- Turns a servo's torque into the push of a rod that moves a robot's head; 60,000 are needed a year.
- Datum: the servo's shaft axis and the face of its horn.
- Horn: 16 mm across, four screw holes on a 12 mm circle that take 3 mm of a 2 x 5 mm tapping screw, and a zero mark at radius 7.2 that must stay visible.
- Rod ball: 40 mm from the shaft, on an M2 screw; its centre stands 4.5 mm off the crank's outer face.
- A twin crank turns in the same plane, 20 mm to one side.
- Stop: a fixed edge 9.5 mm above the shaft and 5.45 mm toward the twin must catch the crank at 81° above level.
- Swing: -70° to 80°. Stall torque 0.52 N m; rod force up to 45 N, then 17° off the crank's line.
- Indoors, partly in view.

Everything lies in one plane, so the crank is a flat blank of 2 mm DC01, pierced, tapped and blackened. With 2 mm of steel, a 2 x 5 screw leaves exactly 3 mm for the horn, and M2 gets five turns of thread.

The hub is 19 mm wide with nearly round corners, which clears the twin 20 mm away throughout the swing. Its flanks taper to a 9 mm arm, and the taper meets the stop at 81°. Four 2.1 mm holes centre the crank on its screws; a fifth shows the zero mark.

The worst load is 43 N along the arm, 5.5 mm off its mid-plane. At the tapped hole that bends a net section of 7 x 2 mm: 43 x 5.5 / 4.67 = 51 MPa, well within mild steel.

The part in OpenSCAD (millimetres):

```openscad
// Crank.

$fn = 96;
eps = 0.01;

HORN_CIRCLE = 12;
HORN_CLEAR = 2.1;
HORN_MARK = 7.2;
CRANK = 40;
CRANK_THICK = 2;
CRANK_HUB = 19;
CRANK_WIDE = 9;

// Points of the arc of radius r that rounds corner p between a and b.
function corner_arc(a, p, b, r) =
    let (
        d = (p - a) / norm(p - a),
        e = (b - p) / norm(b - p),
        turn = atan2(cross(d, e), d * e),
        side = sign(turn),
        centre = p - d * r * tan(abs(turn) / 2) + side * r * [-d.y, d.x],
        start = atan2(d.y, d.x) - 90 * side,
        steps = ceil($fn * abs(turn) / 360)
    )
    [for (i = [0:steps]) centre + r * [cos(start + turn * i / steps), sin(start + turn * i / steps)]];

// A face through corners [x, y, radius].
module rounded_outline(corners) {
    n = len(corners);
    xy = [for (c = corners) [c.x, c.y]];
    polygon([
        for (i = [0:n - 1])
            each corner_arc(xy[(i + n - 1) % n], xy[i], xy[(i + 1) % n], corners[i][2])
    ]);
}

// Corners and their radii.
function crank_outline() =
    let (
        hub = CRANK_HUB / 2,
        arm = CRANK_WIDE / 2,
        half = [
            [-hub, -hub, hub - 0.5],
            [3.5, -hub, hub - 0.5],
            [13, -arm, 8],
            [CRANK + arm, -arm, arm - 0.5]
        ]
    )
    concat(half, [for (i = [len(half) - 1:-1:0]) [half[i].x, -half[i].y, half[i][2]]]);

module crank() {
    linear_extrude(CRANK_THICK)
        difference() {
            rounded_outline(crank_outline());
            for (k = [0:3])
                rotate(45 + 90 * k)
                    translate([HORN_CIRCLE / 2, 0])
                        circle(d = HORN_CLEAR);
            translate([HORN_MARK, 0])
                circle(d = HORN_CLEAR);  // the horn's zero mark shows in it
            translate([CRANK, 0])
                circle(d = 2);  // M2
        }
}

crank();
```
